Four of these hold a deck of electronics above a robot's floor plate, and also end the travel of a sprung bumper ring. 400 a year are needed.

- Datum: the floor plate's top face. The deck's underside is 146 mm above it.
- Floor plate 4 mm and deck 3 mm thick, each with a 5.5 mm hole on the post's axis.
- The bumper ring lies between 30 and 34 mm up. Its notch will be cut to suit the post, and strikes it from the side with up to 100 N.
- The deck with its units weighs about 3 kg.
- The deck must come off while the posts stay.

The weight is slight, about 7 N a post, so the sideways blow from the ring decides the section. Taken as a cantilever, 100 N at 32 mm gives 3.2 N m. A 12 mm bar with an M5 thread in its end has a modulus of about 164 mm³, so it sees 20 MPa.

A round post gives the ring a smooth stop from every direction. It is turned from 6061-T6 bar, 146 mm long between faces, with 0.5 mm chamfers.

Each end has its own M5 thread, 14 mm deep. A through bolt would drop the post when the deck is taken off; with two separate screws the lower one keeps it standing.

The part in CadQuery (millimetres):

```python
"""Deck post."""

import cadquery as cq

BLIND = {3: 9, 4: 11, 5: 14, 8: 16, 10: 18}  # length of blind threads; their holes go 3 deeper
PLATE = 4
PLATE_Z = 130
PLATE_TOP = PLATE_Z + PLATE
DECK_Z = 280
POST_D = 12

post = (
    cq.Workplane("XY")
    .circle(POST_D / 2)
    .extrude(DECK_Z - PLATE_TOP)
    .edges("%CIRCLE")
    .chamfer(0.5)
)
for end in (">Z", "<Z"):
    post = post.faces(end).workplane().hole(5, BLIND[5])
    post = post.faces(end).workplane().hole(4.2, BLIND[5] + 3)

result = post
```
